- Job: cylinder, jaw holder and mounting block of an air-driven nipper. 1,500 a year.
- Datum: the jaw pivot, on the cylinder's axis.
- Two crossed jaws, 17 mm thick together, turn on a pin with an 8 mm shank, a 6 mm upper end and, below, a head 11 mm across and 4 mm high. Their tails reach 89 mm back and swing out 19 mm to each side.
- Piston: 49.9 mm across, its front face moving from 103.5 to 61.5 mm behind the datum. A 47 mm return spring stands between it and a seat at 36 mm.
- Rear cap: M52 x 1, seating 134.5 mm behind the datum, with an O-ring that seals in a 52.6 mm mouth.
- Users mount it from any of four sides by M5 screws on 60 x 46 mm.
- A flat moulding face runs beneath. It passes 8.5 mm below the axis at 33.5 mm ahead of the datum, and falls 29 degrees towards the rear.
- Load: 6 bar, and 1,030 N forwards on the pin.
- Section within 65 x 65 mm.

One piece of 6061-T6 keeps pivot and bore in line without fitting work. It is sawn from square bar, bored and threaded on the lathe, milled from four sides and anodised.

The 50 mm bore leaves 3 mm of wall, and the seal's mouth 1.7 mm: 0.6 MPa x 26.3/1.7 = 9 MPa. A 48 mm nest centres the spring and keeps its coils off the seal's track. A ramp leads the piston's O-ring in.

At the front, a 17.15 mm fork gives the jaws 0.15 mm of room between cheeks 9.4 mm thick. The cheeks are 36 mm high over both and clear the moulding by 2.8 mm; the full square would strike it. A 12 mm radius carries them into the square.

The M5 holes sit in the corners, where there is metal beside the bore. Those in the top and underside lie 10 mm further back than those in the sides, so they miss each other. Two 5.5 mm cross holes pass through the cheeks' roots.

The part in CadQuery (millimetres):

```python
"""Body."""

from math import hypot, radians, sqrt, tan
import cadquery as cq

SIDE = 56
NOSE_X, SQUARE_X, BODY_END = -10.5, 21, 134.5
NOSE_W, NOSE_CORNER = 33, 1
CHEEKS, CHEEK_R = 36, 12  # over both cheeks, and their sweep into the square
FORK_W, FORK_X, FORK_LEAD = 17.15, 33, 0.5
CORNER_L, CORNER_ANGLE = 6, 30  # turned chamfer on the four rear corners
CROSS_D, CROSS_X, CROSS_PITCH = 5.5, 26, 40
MOUNT_L, MOUNT_W = 60, 46
SIDE_MOUNT_X, TOP_MOUNT_X = 45, 55  # repeated on the far side and the underside
MOUNT_D, MOUNT_PITCH, MOUNT_DEPTH, MOUNT_DRILLED = 5, 0.8, 10, 12  # depths
BORE, SEAT_X, BORE_END = 50, 36, 120  # cylinder, from the spring's seat on
NEST_D, NEST_L = 48, 5  # centres the return spring's front end, and keeps its coils off the seal's track
BORE_LEAD = 2  # ramp that takes the piston's O-ring in
THROAT_D, THROAT_X = 41, 32  # lets the tails through
THREAD_D, THREAD_PITCH, THREAD_END = 52, 1, 123  # M52 x 1 for the cap
MOUTH_D, MOUTH_L, MOUTH_LEAD = 52.6, 4, 1  # seat of the cap's O-ring, and its ramp
PIVOT_D, SPIGOT_HOLE = 8, 6  # in the lower and in the upper cheek
HEAD_SEAT_D, HEAD_SEAT_DEPTH = 13, 2.5  # in the lower cheek
LEAD = 0.5  # lead-in chamfers
HOLE_LEAD = 0.3
DRILL_POINT = 140
SWEEP_X = SQUARE_X - sqrt(CHEEK_R**2 - (CHEEK_R - (SIDE - CHEEKS) / 2) ** 2)


def mount_holes(first_x):
    return [(x, y) for x in (first_x, first_x + MOUNT_L) for y in (-MOUNT_W / 2, MOUNT_W / 2)]


def turned(points):
    """A solid of revolution about z, from (radius, z) points."""
    return cq.Workplane("XZ").polyline(points).close().revolve(360, (0, 0, 0), (0, 1, 0))


def tapped_hole(d, drill, depth, drilled):
    """What countersink, tap and drill take away below z = 0."""
    point = drill / 2 / tan(radians(DRILL_POINT / 2))
    return turned([(0, 0), (d / 2 + HOLE_LEAD, 0), (d / 2, -HOLE_LEAD), (d / 2, -depth), (drill / 2, -depth), (drill / 2, -drilled), (0, -drilled - point)])


def body_plan():
    """Half of the nose, seen from above, from the corner of its end to the full square."""
    slope = (SIDE - NOSE_W) / 2 / (SQUARE_X - NOSE_X)
    return [(NOSE_X, NOSE_W / 2 - NOSE_CORNER), (NOSE_X + NOSE_CORNER, NOSE_W / 2 + slope * NOSE_CORNER), (SQUARE_X, SIDE / 2)]


def body_bore():
    """The cylinder as (radius, x), from the mouth inwards."""
    thread_x, core = BODY_END - MOUTH_L, (THREAD_D - THREAD_PITCH) / 2
    return [(MOUTH_D / 2 + LEAD, BODY_END), (MOUTH_D / 2, BODY_END - MOUTH_LEAD), (MOUTH_D / 2, thread_x + LEAD), (THREAD_D / 2, thread_x),
            (THREAD_D / 2, THREAD_END), (core, THREAD_END), (core, BORE_END + BORE_LEAD), (BORE / 2, BORE_END),
            (BORE / 2, SEAT_X + NEST_L + BORE_LEAD), (NEST_D / 2, SEAT_X + NEST_L), (NEST_D / 2, SEAT_X), (THROAT_D / 2, SEAT_X), (THROAT_D / 2, THROAT_X)]


corner_r = hypot(SIDE, SIDE) / 2
slope = tan(radians(CORNER_ANGLE))

half = [*body_plan(), (BODY_END, SIDE / 2)]
body = cq.Workplane("XY").polyline([(x, -y) for x, y in half] + half[::-1]).close().extrude(SIDE / 2, both=True)

# cheeks and fork
cheek = (
    cq.Workplane("XZ")
    .moveTo(SQUARE_X, SIDE / 2)
    .lineTo(NOSE_X, SIDE / 2)
    .lineTo(NOSE_X, CHEEKS / 2)
    .lineTo(SWEEP_X, CHEEKS / 2)
    .tangentArcPoint((SQUARE_X, SIDE / 2), relative=False)
    .close()
    .extrude(SIDE, both=True)
)
fork_half = [(FORK_X, FORK_W / 2), (NOSE_X + FORK_LEAD, FORK_W / 2), (NOSE_X, FORK_W / 2 + FORK_LEAD)]
fork = cq.Workplane("XZ").polyline(fork_half + [(x, -z) for x, z in fork_half[::-1]]).close().extrude(SIDE, both=True)
body = body.cut(cheek).cut(cheek.mirror("XY")).cut(fork)

# cylinder and rear corners
cylinder = (
    cq.Workplane("XY")
    .polyline([(THROAT_X, 0), (BODY_END, 0), *[(x, r) for r, x in body_bore()]])
    .close()
    .revolve(360, (0, 0, 0), (1, 0, 0))
)
corners = (
    cq.Workplane("XY")
    .polyline([(BODY_END - CORNER_L - 1, corner_r + slope), (BODY_END, corner_r - CORNER_L * slope), (BODY_END, corner_r + slope)])
    .close()
    .revolve(360, (0, 0, 0), (1, 0, 0))
)
body = body.cut(cylinder).cut(corners)

mount = tapped_hole(MOUNT_D, MOUNT_D - MOUNT_PITCH, MOUNT_DEPTH, MOUNT_DRILLED).val()
for turn, first_x in ((0, TOP_MOUNT_X), (90, SIDE_MOUNT_X), (180, TOP_MOUNT_X), (270, SIDE_MOUNT_X)):
    mounts = (
        cq.Workplane("XY", origin=(0, 0, SIDE / 2))
        .pushPoints(mount_holes(first_x))
        .eachpoint(lambda loc: mount.moved(loc), True)
        .rotate((0, 0, 0), (1, 0, 0), turn)
    )
    body = body.cut(mounts)

body = (
    body.copyWorkplane(cq.Workplane("XZ", origin=(CROSS_X, -SIDE / 2, 0)))
    .pushPoints([(0, -CROSS_PITCH / 2), (0, CROSS_PITCH / 2)])
    .cskHole(CROSS_D, CROSS_D + 2 * HOLE_LEAD, 90, SIDE / 2 + 1)
    .copyWorkplane(cq.Workplane("ZX", origin=(CROSS_X, SIDE / 2, 0)))
    .pushPoints([(-CROSS_PITCH / 2, 0), (CROSS_PITCH / 2, 0)])
    .cskHole(CROSS_D, CROSS_D + 2 * HOLE_LEAD, 90, SIDE / 2 + 1)
)

body = (
    body.copyWorkplane(cq.Workplane("XY", origin=(0, 0, SIDE / 2)))
    .hole(SPIGOT_HOLE)
    .copyWorkplane(cq.Workplane("YX", origin=(0, 0, -CHEEKS / 2)))
    .hole(HEAD_SEAT_D, HEAD_SEAT_DEPTH)
    .copyWorkplane(cq.Workplane("YX", origin=(0, 0, -CHEEKS / 2 + HEAD_SEAT_DEPTH)))
    .cskHole(PIVOT_D, PIVOT_D + 2 * LEAD, 90, CHEEKS / 2)
)

result = body
```
